- Closes the gap between three fans and the rear cover they blow through, so that air cannot return round the fans.
- Datum: centre of the middle outlet, on the cover's inner face.
- Cover: round openings of 58 mm at 62 mm pitch, each with a flat land out to 65 mm diameter.
- Fans: outlet faces 60 mm square, centred on the openings, 2.0 mm from the land. They float on soft rubber and must stay free to shake.
- Four thin leads leave each fan in a channel in its outlet face and must be kept in it.
- Air up to 40 °C and 950 Pa; flame retardant.
- 20,000 a year.

The fans move, so the seal has to follow them without holding them. I choose soft flame-retardant foam with an adhesive back, cut on a steel-rule die. It is 3 mm thick when free and is squeezed by a third in the 2 mm gap.

Each ring is 3 mm wide, from the 58 mm opening to 64 mm, just inside the edge of the land. At 62 mm pitch the rings overlap by 2 mm, so all three become one piece, which is placed once and spaces itself. The sharp corners where the outer edges meet are rounded to 3 mm, which also widens the joints.

The narrowest contact is at the middle of each fan's sides, where the 60 mm face covers only 1 mm of the ring. At the bottom the foam lies over the lead channel and keeps the leads in.

The model, in CadQuery:

```python
"""Air seal. Free size. It keeps the outlet air from going round the fans, and the leads in their channels.

The centre of the middle outlet is at x = -9.5, y = 0; z runs from the cover's land towards the fans.
"""

import cadquery as cq

FAN_COUNT = 3
FAN_PITCH = 62
FIRST_FAN = -71.5
FAN_X = [FIRST_FAN + k * FAN_PITCH for k in range(FAN_COUNT)]
OPENING = 58
FOAM_W = 3
FOAM_T = 3

seal = cq.Workplane("XY")
for x in FAN_X:
    seal = seal.union(
        cq.Workplane("XY").center(x, 0).circle(OPENING / 2 + FOAM_W).extrude(FOAM_T)
    )

# the corners where neighbouring rings meet
seal = seal.edges("|Z").filter(lambda e: abs(e.Center().y) > 1).fillet(FOAM_W)

openings = (
    cq.Workplane("XY")
    .pushPoints([(x, 0) for x in FAN_X])
    .circle(OPENING / 2)
    .extrude(FOAM_T)
)

result = seal.cut(openings)
```
